Owners of a garden pump open one plug to fill it before the first start and another to drain it before frost, using a coin or a broad screwdriver. Both plugs close a steel boss with a G3/8 female thread 8 mm deep and a flat seat 26 mm across, and seal there on an O-ring of 17 mm bore and 1.8 mm cord against clean water at 8 bar. Below the upper seat a rib crosses the casing at 10.5 mm; the pumps stand in cellars or sheltered corners outdoors, and 40,000 plugs are needed a year.

PP-GF30 doesn't corrode in the steel thread, and moulding forms thread, groove and slots in one step.

Plastic creeps under lasting load, so the seal mustn't depend on how hard the owner tightens. The head's outer edge, 24.4 mm across, stops on the steel seat. Inside it a recess 1.4 mm deep holds the O-ring and squeezes it by 0.4 mm, or 22%.

Pressure pushes with 0.8 × π/4 × 21.2² = 280 N. The shank is hollow, and at the thread's root about 84 mm² remains, so it sees 3.3 MPa. The bore keeps the wall near 2.7 mm, since a solid shank would sink and cool slowly. Four pockets in the head thin it for the same reason.

Two crossed slots, about 2.3 mm wide at the mouth and 2.16 mm at the floor, take the coin or screwdriver. The thread is 8 mm long, which uses the whole boss and stays clear of the rib.

CAD program (CadQuery, mm):

```python
"""Plug. G3/8 with a cross-slotted head and an O-ring groove under it."""

import cadquery as cq

G38 = 16.66
BOSS_L = 8

r = G38 / 2

# A half section of (r, z) corners
section = (
    cq.Sketch()
    .polygon([
        (r, -BOSS_L), (r, 1.4), (10.6, 1.4), (10.6, 0), (12.2, 0), (12.1, 2.5),
        (11.6, 3), (11.4, 7), (0, 8), (0, 3), (5.3, 3), (5.6, -BOSS_L), (r, -BOSS_L),
    ])
    .vertices(">>Y[-2]")
    .fillet(1)
    .reset()
)
plug = cq.Workplane("XZ").placeSketch(section).revolve(360, (0, 0, 0), (0, 1, 0))

# Cross slot
slot = cq.Workplane("XY", origin=(0, 0, 9)).rect(26, 2.4).extrude(5.5 - 9, taper=2)
for angle in (45, 135):
    plug = plug.cut(slot.rotate((0, 0, 0), (0, 0, 1), angle))

# Pockets between the slots
triangle = (
    cq.Sketch()
    .polygon([(4, 0), (9.5, -4.6), (9.5, 4.6), (4, 0)])
    .vertices("<X")
    .fillet(0.5)
    .reset()
    .vertices(">X")
    .fillet(0.6)
    .reset()
)
pocket = cq.Workplane("XY", origin=(0, 0, 9)).placeSketch(triangle).extrude(5.5 - 9, taper=2)
for angle in (0, 90, 180, 270):
    plug = plug.cut(pocket.rotate((0, 0, 0), (0, 0, 1), angle))

result = plug
```
